In a camera lens, the focus ring must be locked to a threaded brass sleeve once infinity has been set, and a fitter must be able to slacken it again from the front. The sleeve's front face is the datum: it has three M1.6 holes at 23.9 mm radius, 120 degrees apart, and the focus ring's inward ledge, from 25.4 mm radius outwards, stands 0.15 mm ahead of it inside a bore of 26.7 mm radius. Behind, the ledge rests on a collar of the sleeve, 26 mm in radius. A barrel of 21.5 mm radius slides through the middle, a nose comes back to within 2.85 mm of the datum, and the joint should hold 1.5 N·m; 60,000 a year are needed.

Only a flat plate is needed to bridge the sleeve and the ledge, so I blank it from 1.2 mm aluminium 6061-T6 and tumble off the burrs.

Its outer radius is 26.5 mm, which overlaps the ledge by 1.1 mm and clears the bore by 0.2 mm. The hole has 21.8 mm radius, 0.3 mm clear of the barrel. Three 1.8 mm holes pass the M1.6 screws. With heads 0.5 mm high, the stack ends about 1.85 mm ahead of the datum, 1 mm short of the nose.

Because the ledge stands proud, tightening loads the ledge before the plate can rest on the sleeve. With 100 N in each screw and friction of 0.15 on both faces of the ledge, the joint holds 2 x 0.15 x 300 N x 0.0257 m = 2.3 N·m. All three screws can be reached from the front once the nose is off.

CAD program (CadQuery, mm):

```python
"""Clamp ring. Z = 0 is its rear face, on the ledge, 0.15 mm ahead of the sleeve's front face; +Z points to the front."""

import cadquery as cq

LEAD_IN = 0.3
SCREW_CLEAR = 1.8
HELIX_R = 21.5
CLAMP_T, CLAMP_SCREW_R, CLAMP_SCREWS = 1.2, 23.9, 3
FOCUS_BORE_R = 26.7

result = (
    cq.Workplane("XY")
    .circle(FOCUS_BORE_R - 0.2)
    .circle(HELIX_R + LEAD_IN)
    .polarArray(CLAMP_SCREW_R, 0, 360, CLAMP_SCREWS)
    .circle(SCREW_CLEAR / 2)
    .extrude(CLAMP_T)
)
```
